Steel pegs form the last stop of a steered wheel module: one turns with the lower of two level plates, two hang from the upper plate 168° to either side of it, all 135 mm from the steering axis, and they must meet between 145° and 155°. The plates' facing surfaces are 54 mm apart, each peg is held by an M16 x 50 screw through 25 mm of plate with a 17.5 mm hole, and an inductive switch that should see the turning peg at about 2 mm has its face 45 mm above the lower plate. The steering drive can push with 5,200 Nm, in wet and dirt; all pegs are to be the same, 120 a year.

The diameter sets the angle. Two 44 mm pegs on a 135 mm radius touch when they are 2 x asin(22/135) = 18.8° apart, so the stop comes at 149°.

The height is 43 mm. That leaves 2 mm to the switch and 11 mm to the opposite plate, and opposed pegs overlap by 32 mm. The thread is blind, because the switch needs a closed steel top as its target: 29 mm of M16, drilled to 33, leaves 10 mm solid. The screw engages 25 mm.

At full torque a peg takes about 39 kN, 27 mm from its foot, or 1.05 kNm. The foot bears on a 42 mm circle, so the screw needs about 50 kN of preload to stop it tipping, which a tightened M16 gives.

C45 bright bar is turned in one short operation. A full-force stop can slide a peg 0.75 mm onto its screw and bruise it, which I accept for a last resort.

CAD program (CadQuery, mm):

```python
"""Stop peg."""

import cadquery as cq

RING_M = 16
PEG_D = 44
PEG_H = 43
PEG_THREAD, PEG_DRILLED = 29, 33  # the closed top is the switches' target

peg = (
    cq.Workplane("XY")
    .circle(PEG_D / 2)
    .extrude(PEG_H)
    .edges("%CIRCLE")
    .chamfer(1)
    .cut(cq.Workplane("XY").circle(RING_M / 2).extrude(PEG_THREAD))
    .cut(cq.Workplane("XY").circle((RING_M - 2) / 2).extrude(PEG_DRILLED))
)

result = peg
```
